- The top cover and "face" of a friendly-looking service robot. It keeps splashes off the electronics and carries no lidar load.
- Datum: lidar axis, floor.
- Body below: 484 wide, cut off by a plane that crosses the axis at 1,043 high and slopes 22.3 degrees down to the front. The rim reaches 316 forward and 155 back.
- Lidar: 103 mm across, foot at 1,157. It stays in place when the hood lifts off; its lead drops 69 behind the axis.
- Collar: a separate part, bonded on the roof. It closes the gap round the lidar with a foam seal and covers the lead's slot with a fin.
- Lit eyes: 44 mm rings, ±60 across, 1,027 high, on a front face leaning back 14 degrees.
- Rear brackets: M5 screws at ±150, 30 above the rim plane.
- Front support: a separate foot, bonded behind the front rim. Its two pegs, at ±60 and 262 forward, stand in rubber grommets on the frame.
- Hands will lift and lean on it.
- 200 a year; no budget for a large mould.

A shell this large at 200 a year suits vacuum forming: one tool, then a router for rim and openings. ABS with a 3 mm wall is tough enough for hands and forms well. Forming stretches the sheet to about 1.55 times the rim's area, so it must start at 5 mm: 5 / 1.55 = 3.2 mm on average, and less in the corners.

I form it square to its sloping rim. In that direction the sides lean in by about 7 degrees and front and back by more, so the shell leaves the tool freely and the rim is one flat cut. It stands 0.5 mm above the sloping plane, which leaves a seam to the body.

The roof is domed, which stiffens it and sheds water to the front and sides. Behind the lidar the roof is higher than the mound, so water there runs toward the lead's slot: the collar's bond must be unbroken round it. A mound rises to 1,149, 8 mm below the lidar's foot. Its 105 mm opening runs into a 16 mm slot for the lead, so the hood lifts off with the lidar still connected.

Two 48 mm holes pass the eyes' rings, and two 5.5 mm holes at the back take the screws.

The model, in CadQuery:

```python
"""Hood. Built on the plane of its rim."""

import math
import cadquery as cq

WALL = 3                     # formed ABS
SEAM = 0.5                   # each cover stands back this far from a seam
HOOD_Z, HOOD_TILT = 1043, 22.3                # plane of the hood's rim
HOOD_ROWS = [(-20, -356, 244.5, 108, 173), (80, -283, 232.5, 121, 145), (180, -201, 220.5, 134, 117)]
HOOD_CROWN, HOOD_BACK_R, HOOD_EDGE_R = 2800, 46, 7
DOME_Z, DOME_TILT, DOME_ACROSS, DOME_ALONG = 1142, 8, 2300, 3400
PLINTH_Z, PLINTH_Y, PLINTH_R, PLINTH_SPREAD, PLINTH_END = 1149, -22, 60, 27, 96
PLINTH_FLANK = [(0, 0, 0), (4, -1, 30), (7, -4, 55), (11, -10, 55), (17, -17, 42), (26, -24, 30), (38, -30, 22), (54, -36, 20)]   # out, down, slope
EYE_X = 60
EYE_Z = 1027
EYE_D = (44, 28)
HOOD_PLANE = cq.Plane(cq.Location((0, 0, HOOD_Z), (HOOD_TILT, 0, 0)))
X, Y = cq.Vector(1, 0, 0), cq.Vector(0, 1, 0)


def sin(degrees):
    return math.sin(math.radians(degrees))


def cos(degrees):
    return math.cos(math.radians(degrees))


def tan(degrees):
    return math.tan(math.radians(degrees))


def plan(z, front, half, r, back, back_r, crown):
    """A level outline: crowned front, round corners, straight sides and back."""
    big = cq.Vector(0, front + crown, 0)
    c = cq.Vector(half - r, front + crown - math.sqrt((crown - r) ** 2 - (half - r) ** 2), 0)
    out, k = (c - big).normalized(), cq.Vector(half - back_r, back - back_r, 0)
    corners = [c + out * r, c + (out + X).normalized() * r, c + X * r, k + X * back_r, k + (X + Y).normalized() * back_r, k + Y * back_r]
    right = [(p.x, p.y) for p in corners]
    left = [(-x, y) for x, y in right[::-1]]
    return (
        cq.Workplane("XY", origin=(0, 0, z))
        .moveTo(*left[5])
        .threePointArc((0, front), right[0])
        .threePointArc(right[1], right[2])
        .lineTo(*right[3])
        .threePointArc(right[4], right[5])
        .lineTo(*left[0])
        .threePointArc(left[1], left[2])
        .lineTo(*left[3])
        .threePointArc(left[4], left[5])
        .close()
        .val()
    )


def lean(rows, k, column):
    """How much wider than the wall a level cut through it is, at one row."""
    a, b = rows[max(k - 1, 0)], rows[min(k + 1, len(rows) - 1)]
    return math.hypot(1, (b[column] - a[column]) / (b[0] - a[0]))


def hood_wall(inset):
    rows = HOOD_ROWS
    wires = [
        plan(h, front + inset * lean(rows, k, 1), half - inset, r - inset, back - inset * lean(rows, k, 4), HOOD_BACK_R - inset, HOOD_CROWN - inset)
        for k, (h, front, half, r, back) in enumerate(rows)
    ]
    return cq.Workplane(obj=cq.Solid.makeLoft(wires).moved(HOOD_PLANE.location))


def plinth(inset):
    """The mound under the lidar: a round nose whose flanks spread toward the back and sink into the dome."""
    wires = []
    for out, down, slope in PLINTH_FLANK:
        r, z = PLINTH_R + out - inset * sin(slope), PLINTH_Z + down - inset * cos(slope)
        x, y = r * cos(PLINTH_SPREAD), PLINTH_Y - r * sin(PLINTH_SPREAD)
        tail = x + (PLINTH_END - y) * tan(PLINTH_SPREAD)
        wires.append(
            cq.Workplane("XY", origin=(0, 0, z))
            .moveTo(-x, y)
            .threePointArc((0, PLINTH_Y - r), (x, y))
            .lineTo(tail, PLINTH_END)
            .lineTo(-tail, PLINTH_END)
            .close()
            .val()
        )
    return cq.Workplane(obj=cq.Solid.makeLoft(wires))


def hood_form(inset):
    sag = DOME_ACROSS - inset - math.sqrt((DOME_ACROSS - inset) ** 2 - 300 ** 2)
    cap = (
        cq.Workplane("XZ")
        .moveTo(-300, -inset - sag)
        .threePointArc((0, -inset), (300, -inset - sag))
        .lineTo(300, -400)
        .lineTo(-300, -400)
        .close()
        .revolve(16, (0, -DOME_ALONG), (1, -DOME_ALONG))
        .rotate((0, 0, -DOME_ALONG), (1, 0, -DOME_ALONG), -6)
        .rotate((0, 0, 0), (1, 0, 0), DOME_TILT)
        .translate((0, 0, DOME_Z))
    )
    return (
        hood_wall(inset)
        .intersect(cap)
        .faces("%REVOLUTION").edges().fillet(HOOD_EDGE_R - inset)
        .union(plinth(inset))
    )


HOOD_SCREW = (150, 30)                        # in the hood's back, across and over its rim
LIDAR_D = 103
LIDAR_CABLE = (0, 68)
LIDAR_NOTCH = 16
FACE_LEAN = 14
FACE_PLANE = cq.Plane(cq.Location((0, -288, EYE_Z), (90 - FACE_LEAN, 0, 0)))


def hood_holes():
    """The opening by which the hood lifts over the lidar and its lead, and those behind the eyes."""
    top = (
        cq.Workplane("XY", origin=(0, 0, PLINTH_Z + 10))
        .circle(LIDAR_D / 2 + 1)
        .extrude(-25)
        .center(0, LIDAR_CABLE[1] / 2)
        .slot2D(LIDAR_CABLE[1] + LIDAR_NOTCH, LIDAR_NOTCH, 90)
        .extrude(-25)
    )
    face = (
        cq.Workplane(FACE_PLANE)
        .workplane(offset=10)
        .pushPoints([(-EYE_X, 0), (EYE_X, 0)])
        .circle(EYE_D[0] / 2 + 2)
        .extrude(-25)
    )
    return top, face


def hood_back():
    """The flat back of the hood, at the height of its two screws."""
    low, high = HOOD_ROWS[0], HOOD_ROWS[-1]
    slope = (high[4] - low[4]) / (high[0] - low[0])
    y = low[4] + slope * (HOOD_SCREW[1] - low[0])
    return cq.Plane(origin=(0, y, HOOD_SCREW[1]), xDir=(-1, 0, 0), normal=(0, 1, -slope))


# All that lies over the rim
above = cq.Workplane(HOOD_PLANE).workplane(offset=SEAM).rect(1800, 3000).extrude(1500)

shell = hood_form(0).intersect(above).cut(hood_form(WALL))
for holes in hood_holes():
    shell = shell.cut(holes)

screws = (
    cq.Workplane(hood_back())
    .workplane(offset=1)
    .pushPoints([(HOOD_SCREW[0], 0), (-HOOD_SCREW[0], 0)])
    .circle(5.5 / 2)
    .extrude(-(WALL + 2))
)

# Laid on the plane of the rim
result = (
    shell
    .translate((0, 0, -HOOD_Z))
    .rotate((0, 0, 0), (1, 0, 0), -HOOD_TILT)
    .cut(screws)
)
```
